Behind a reach truck's mast lies the bay with battery and power electronics. Please design the lower of its two front covers. One person takes it off for service. 200 a year.

Take x from the middle of the truck, z from the floor, y from the bay's front. The cover stands on a ledge at z = 280.8 that sticks out 12 mm. It ends at z = 1,080; a separate hatch begins 32 mm higher. Painted side panels stand at x = ±614.1. The bay walls behind have M8 threads at x = ±604.6, z = 330, 700 and 1,050.

When the mast draws in, its bolts come within 32 mm of the bay's front. The battery's face is 50 mm behind it, up to z = 750.

Nothing may stand far out of this cover, or the mast will hit it. That rules out handles. I cut two grip slots instead, 110 x 32 mm, at x = ±480 and z = 640, where there are 50 mm behind for the fingers.

The cover is one flat sheet of 3 mm S235, laser-cut and painted, 1,223 x 799 mm. That leaves 2.5 mm to each side panel for paint and welding spread. It weighs 23 kg, so the ledge carries it while the screws go in, and they only hold it back.

The threads lie 7 mm inside the sheet's edge. A closed 9 mm hole there would leave a strip of 2.5 mm that soon bends. I open all six holes to the side as notches; the 14 mm screw heads still clamp on the sheet above and below.

The part in build123d (millimetres):

```python
"""Front cover."""

import math
from functools import cache
from build123d import *

T3 = 3.04
T16 = 15.88
T19 = 19.05
T51 = 50.8
CLEAR = {3: 3.4, 4: 4.5, 5: 5.5, 6: 6.6, 8: 9, 10: 11, 12: 13.5, 16: 17.5}  # clearance holes
HALF = 630
INSIDE = HALF - T16
LEG_TOP = 230
TRAY_TOP = LEG_TOP + T51
BAY_WALL_X = INSIDE - T19 / 2
COVER_SEAM = 1080
COVER_GRIPS = ((-480, 640), (480, 640))
COVER_X = INSIDE - 2.5  # cover and hatch clear the welded and coated side panels
COVER_SCREWS, HATCH_SCREWS = ([(s * BAY_WALL_X, z) for s in (-1, 1) for z in levels] for levels in ((330, 700, 1050), (1140, 1290)))
CUT = Mode.SUBTRACT
PLANES = {"x": Plane.YZ, "y": Plane.XZ, "z": Plane.XY}
WAYS = {"x": Vector(1, 0, 0), "y": Vector(0, 1, 0), "z": Vector(0, 0, 1)}


def moved(points, by):
    return [(p[0] + by[0], p[1] + by[1], *p[2:]) for p in points]


def corners(u0, u1, v0, v1, r=0):
    return [(u0, v0, r), (u1, v0, r), (u1, v1, r), (u0, v1, r)]


def outline(points):
    """A closed sketch through (u, v) or (u, v, corner radius)."""
    at, runs = [Vector(p[0], p[1]) for p in points], []
    for k, p in enumerate(points):
        if len(p) < 3 or not p[2]:
            runs.append([at[k]])
            continue
        back, on = (at[k - 1] - at[k]).normalized(), (at[(k + 1) % len(at)] - at[k]).normalized()
        half = math.acos(back.dot(on)) / 2
        runs.append([at[k] + back * (p[2] / math.tan(half)), at[k] + (back + on).normalized() * (p[2] / math.sin(half) - p[2]), at[k] + on * (p[2] / math.tan(half))])
    edges = []
    for run, following in zip(runs, runs[1:] + runs[:1]):
        if len(run) == 3:
            edges.append(Edge.make_three_point_arc(*run))
        if (following[0] - run[-1]).length > 1e-6:
            edges.append(Edge.make_line(run[-1], following[0]))
    return Face(Wire(edges))


def station(axis, level):
    """The sketch plane across an axis: (y, z) for x, (x, z) for y, (x, y) for z."""
    return PLANES[axis].offset(-level if axis == "y" else level)


def plate(axis, shape, start, end, mode=Mode.ADD, frame=Location()):
    """Extrudes a sketch, or the outline through a list of points, along an axis."""
    face = outline(shape) if isinstance(shape, list) else shape
    way = (Location((0, 0, 0), frame.orientation) * Pos(WAYS[axis])).position
    extrude(frame * (station(axis, start) * face), end - start, dir=way, mode=mode)


def block(x0, x1, y0, y1, z0, z1, r=0, mode=Mode.ADD, frame=Location()):
    plate("z", corners(x0, x1, y0, y1, r), z0, z1, mode, frame)


def rounds(axis, d, centres, start, end, mode=Mode.ADD, frame=Location()):
    with Locations(*[frame * Location(station(axis, (start + end) / 2)) * Pos(u, v) for u, v in centres]):
        Cylinder(d / 2, abs(end - start), mode=mode)


def holes(axis, d, centres, start, end, frame=Location()):
    rounds(axis, d, centres, start, end, CUT, frame)


def cover_sheet(low, high, screws):
    """The screws lie in notches that are open to the sides."""
    plate("y", corners(-COVER_X, COVER_X, low, high, 6), 0, T3)
    holes("y", CLEAR[8], screws, 0, T3)
    for x, z in screws:
        block(*sorted((x, math.copysign(HALF, x))), 0, T3, z - CLEAR[8] / 2, z + CLEAR[8] / 2, mode=CUT)


@cache
def make_front_cover():
    with BuildPart() as cover:
        cover_sheet(TRAY_TOP, COVER_SEAM, COVER_SCREWS)
        for grip in COVER_GRIPS:
            plate("y", moved(corners(-55, 55, -16, 16, 15), grip), 0, T3, CUT)
    return cover.part


result = make_front_cover()
```
